- Job: cool rest for both hands round a hot stage, with a place for a chip tray at one side (-x).
- Datum: stage axis, on the housing's top rim (z 0).
- Housing rim: 100 outside, 88 inside. Three M4 screws come up at radius 37, at 90, 210 and 330°, reaching z 6.5.
- A hot sheet cup, 64.0 mm across, rises through the middle to z 9.5 and mustn't be touched. The stage's face is at z 11.8; the rest should lie within 2 mm below it.
- Tray: 101.6 mm square, sometimes sharp-cornered, 0.5 kg loaded.
- Hands press with 50 N, out to at least 80 mm radius. The foot below touches the bench to 99.6 mm radius; the hand area must stay inside that.
- Mass at most 1.1 kg. Comfortable for bare wrists all day.
- The shop's lathe swings 250 mm. 100 a year.

With the tray alongside, the piece is 296 mm long and can't swing in the lathe. It is milled from 12.5 mm 6061 plate on both sides and anodised.

The round part is 196 mm across, inside the foot's contact circle, so hands pressing down there can't tip the holder. Both outer edges have 6 mm rounds for the wrists.

A 1.5 mm deep recess, 0.2 mm over the rim's diameter, centres it and puts the top at z 11. The 65 mm opening clears the cup by 0.5 mm. The screw holes are blind and leave 1.3 mm under the top.

The tray pocket is 102.5 mm square and 4.5 mm deep. Its R1.3 corners still admit a sharp-cornered tray, thanks to 0.45 mm play per side.

A ring hollow underneath, 6.5 mm deep, saves 0.24 kg. The remaining 6 mm is ample: 50 N at the rim, 43 mm from the hub, gives 7 MPa in a 50 mm wide strip. The hollow ends at radius 86, short of the pocket at 89.

The part in OpenSCAD (millimetres):

```openscad
// Platform. Here z 0 is its underside, 1.5 below the housing's top rim.

$fn = 180;
eps = 0.01;

BODY_D = 100;
PLATFORM_D = 196;
PLATFORM_T = 12.5;
PLATFORM_ROUND = 6;
OPENING_D = 65;
ARM_L = 198;
ARM_W = 115;
ARM_CORNER = 8;
TRAY = 102.5;  // nest for a 101.6 mm waffle tray, whose corners may be sharp
TRAY_H = 4.5;
TRAY_CORNER = 1.3;
TRAY_X = ARM_W / 2 - ARM_L;
REGISTER_D = BODY_D + 0.2;  // centres the platform on the body
REGISTER_H = 1.5;
HUB_D = 110;  // hollowed underneath, which keeps the weight low down
HOLLOW_D = 172;
HOLLOW_H = 6.5;

function polar(r, angle) = [r * cos(angle), r * sin(angle)];

PLATFORM_SCREWS = [for (a = [90, 210, 330]) polar(37, a)];
TAP_PLATFORM = [4, 7.6, 3.3, 8.7];

// The rounded rim from bottom to top, as (offset from the outline, z).
ROUND_STEPS = 12;
RIM = [
    for (top = [0, 1], i = [0 : ROUND_STEPS])
        let (a = 90 * (i / ROUND_STEPS - 1 + top))
        [PLATFORM_ROUND * (cos(a) - 1),
         (top == 1 ? PLATFORM_T - PLATFORM_ROUND : PLATFORM_ROUND) + PLATFORM_ROUND * sin(a)]
];

// The outline of (diameter, z) corners, revolved about z.
module turned(outline) {
    rotate_extrude()
        polygon([for (p = outline) [p[0] / 2, p[1]]]);
}

module ring(d, bore, z0, z1) {
    turned([[bore, z0], [d, z0], [d, z1], [bore, z1]]);
}

function drill_point(d) = d / 2 / tan(59);

// Drilled, then tapped or reamed to d.
module stepped_hole(d, depth, core, core_depth) {
    turned([[0, eps], [0, -core_depth - drill_point(core)], [core, -core_depth],
            [core, -depth], [d, -depth], [d, eps]]);
}

module rounded_disc(d) {
    rotate_extrude()
        polygon(concat([[0, 0]], [for (p = RIM) [d / 2 + p[0], p[1]]], [[0, PLATFORM_T]]));
}

module arm() {
    hull()
        for (x = [ARM_CORNER - ARM_L, 0], side = [-1, 1])
            translate([x, side * (ARM_W / 2 - ARM_CORNER), 0])
                rounded_disc(2 * ARM_CORNER);
}

// Fills the inner corner between the disc and the arm's +y side.
module inner_corner() {
    y = ARM_W / 2 + ARM_CORNER;
    x = -sqrt(pow(PLATFORM_D / 2 + ARM_CORNER, 2) - y * y);
    reach = ARM_CORNER + 2 * PLATFORM_ROUND;
    translate([x, y, 0])
        rotate([0, 0, -90])
            rotate_extrude(angle = 90 + atan2(-y, -x))
                polygon(concat([for (p = RIM) [ARM_CORNER - p[0], p[1]]],
                               [[reach, PLATFORM_T], [reach, 0]]));
}

module plate() {
    union() {
        rounded_disc(PLATFORM_D);
        arm();
        inner_corner();
        mirror([0, 1, 0]) inner_corner();
    }
}

module platform() {
    difference() {
        plate();

        translate([TRAY_X, 0, PLATFORM_T - TRAY_H])
            linear_extrude(TRAY_H + eps)
                offset(r = TRAY_CORNER)
                    square(TRAY - 2 * TRAY_CORNER, center = true);

        translate([0, 0, -eps])
            cylinder(d = OPENING_D, h = PLATFORM_T + 2 * eps);

        translate([0, 0, -eps])
            cylinder(d = REGISTER_D, h = REGISTER_H + eps);

        ring(HOLLOW_D, HUB_D, -eps, HOLLOW_H);

        for (p = PLATFORM_SCREWS)
            translate([p[0], p[1], REGISTER_H])
                rotate([180, 0, 0])
                    stepped_hole(TAP_PLATFORM[0], TAP_PLATFORM[1], TAP_PLATFORM[2], TAP_PLATFORM[3]);
    }
}

platform();
```
